The base carries a miniature linear slide and bolts it to the customer's plate. We need 500 a year. Datum: top face, centreline, front end.

- Customer's plate: M2.5 threads in five pairs, 14 mm across, at 25, 50, 75, 100 and 125 mm. Cap screws go in from above, and a guide block passes 1.5 mm over the top face.
- Guide rail: 7 mm wide and 139 mm long, held by nine M2 screws on the centreline at 15 mm pitch, the first at 9.5 mm. They reach 3.5 mm below the top face.
- Front support and motor bracket: each drawn down from below by two M2.5 × 6 cap screws, 13.5 mm across, at 3.5 and 133 mm. They need at least 3.5 mm of thread above the top face.

The underside must lie flat on the plate. Thrust of 52.5 N acts 15 mm above the top face. Room: 22 mm wide, 6 mm thick, 142 mm long. Indoor air.

Everything here is a flat bar with holes from two sides, so I mill it from 6061-T6 and anodise it. It is 139 mm long, to match the rail, and 20 mm wide.

The screws set the thickness. An M2.5 head is 2.5 mm high, so the counterbores are 2.8 mm deep, from above for the plate's screws and from below for the foot screws. At 5 mm thick, 2.2 mm of metal stays under each head. The foot screws then reach 3.8 mm above the top face, and the rail screws end 1.5 mm short of the underside.

The rail's holes go right through and are tapped M2, which avoids blind tapping. The 5 mm counterbores at 14 mm across leave only 0.5 mm of wall to the sides. That wall carries no load, since the head presses on the floor, but it needs a light cut. All long edges are broken by 0.2 mm.

The model, in build123d:

```python
"""Base. Z runs up from the underside, so the brief's top face is at z = 5; Y runs back from the front end."""

from build123d import *

WIDTH = 20
EDGE = 0.2  # edge break
LEAD_IN = 0.3
M2 = 2
CLEARANCE = {2: 2.2, 2.5: 2.9}
BASE_L, BASE_T = 139, 5
MOUNT_SPAN, MOUNT_PITCH, MOUNT_ROWS = 14, 25, 5  # for M2.5 cap screws, ISO 4762
MOUNT_CBORE = 5
BASE_CBORE_DEPTH = 2.8
MOUNT_HOLES = [(side * MOUNT_SPAN / 2, row * MOUNT_PITCH) for side in (-1, 1) for row in range(1, MOUNT_ROWS + 1)]
FOOT_X, FOOT_CBORE = 6.75, MOUNT_CBORE  # an M2.5 head has more play than its shank
RAIL_PITCH, RAIL_SCREWS = 15, 9
RAIL_HOLES_Y = [BASE_L / 2 + (k - (RAIL_SCREWS - 1) / 2) * RAIL_PITCH for k in range(RAIL_SCREWS)]
SUPPORT_FOOT_Y = 3.5
BRACKET_T = 10
BRACKET_Y = BASE_L - BRACKET_T
BRACKET_FOOT_Y = 4
FOOT_HOLES = [(side * FOOT_X, y) for y in (SUPPORT_FOOT_Y, BRACKET_Y + BRACKET_FOOT_Y) for side in (-1, 1)]


def turned(*profile):
    """A solid of revolution about Z from (radius, z) corners."""
    with BuildPart() as solid:
        with BuildSketch(Plane.XZ):
            with BuildLine():
                Polyline(*profile, close=True)
            make_face()
        revolve(axis=Axis.Z)
    return solid.part


def seat(d, depth, lead_in=LEAD_IN):
    """The room of a flat-bottomed bore with a lead-in, down from z = 0."""
    return turned((0, 0), (d / 2 + lead_in, 0), (d / 2, -lead_in), (d / 2, -depth), (0, -depth))


with BuildPart() as base:
    Box(WIDTH, BASE_L, BASE_T, align=(Align.CENTER, Align.MIN, Align.MIN))
    chamfer(base.edges().filter_by(Plane.XY), EDGE)
    with Locations(*[(x, y, BASE_T) for x, y in MOUNT_HOLES]):
        add(seat(MOUNT_CBORE, BASE_CBORE_DEPTH, EDGE), mode=Mode.SUBTRACT)
        Hole(CLEARANCE[2.5] / 2)
    with Locations(*[Location((x, y, 0), (180, 0, 0)) for x, y in FOOT_HOLES]):
        CounterBoreHole(CLEARANCE[2.5] / 2, FOOT_CBORE / 2, BASE_CBORE_DEPTH)
    with Locations(*[(0, y, BASE_T) for y in RAIL_HOLES_Y]):
        Hole(M2 / 2)  # tapped, for the MGN7 rail

result = base.part
```
